Cylinder switches outside a gripper read a ring magnet on its piston, and this piece has to hold that magnet, a brittle bonded ring of 15 x 10 x 3 mm. Measured down from the underside of the piston's 15.7 mm head, there is a stem 8.04 mm in diameter and 4.7 mm long, then a hexagonal foot 6.9 mm across its corners which must stay free. The whole runs in a 16 mm bore without touching it, knocks against end stops twice a second, and mustn't shield or bend the magnet's field; 1,500 a year.

The magnet must be held but not squeezed, so the load path goes around it. A flanged sleeve 4.7 mm long is pressed up the stem until it meets the piston's head. Its 1.5 mm flange leaves 3.2 mm for the 3 mm magnet, so the brittle ring keeps 0.2 mm of play.

The sleeve is 9.8 mm outside, again 0.2 mm less than the magnet's bore. Its 8 mm bore is reamed and grips the stem by 0.04 mm. The flange matches the magnet at 15 mm and stays 0.5 mm off the cylinder wall all round. Chamfers of 0.3 mm lead the stem and the magnet in.

Aluminium 6061-T6 doesn't affect the steady field and adds little to the moving mass. The piece is turned from bar.

The model, in FreeCAD:

```python
"""Magnet keeper. Carries the magnet, and is pressed on the piston's stem up to the head."""

import FreeCAD as App
import Part
from FreeCAD import Vector

LEAD_IN = 0.3
MAGNET_D, MAGNET_BORE, MAGNET_H, MAGNET_PLAY = 15, 10, 3, 0.2
KEEPER_BORE, KEEPER_T = 8, 1.5
KEEPER_H = KEEPER_T + MAGNET_H + MAGNET_PLAY
KEEPER = (MAGNET_BORE - MAGNET_PLAY, KEEPER_BORE, KEEPER_H, MAGNET_D, KEEPER_T)


def circles(part, d, *heights):
    """The round edges of diameter d at these heights."""
    return [e for e in part.Edges if isinstance(e.Curve, Part.Circle) and abs(2 * e.Curve.Radius - d) < 1e-4 and any(abs(e.Curve.Center.z - z) < 1e-4 for z in heights)]


def flanged_ring(outer, bore, height, flange_d, flange_t):
    """A turned sleeve that stands on its flange, with lead-ins at both ends."""
    part = Part.makeCylinder(flange_d / 2, flange_t)
    part = part.fuse(Part.makeCylinder(outer / 2, height))
    part = part.cut(Part.makeCylinder(bore / 2, height)).removeSplitter()
    return part.makeChamfer(LEAD_IN, circles(part, bore, 0, height) + circles(part, outer, height) + circles(part, flange_d, 0))


result = flanged_ring(*KEEPER)
Part.show(result)
```
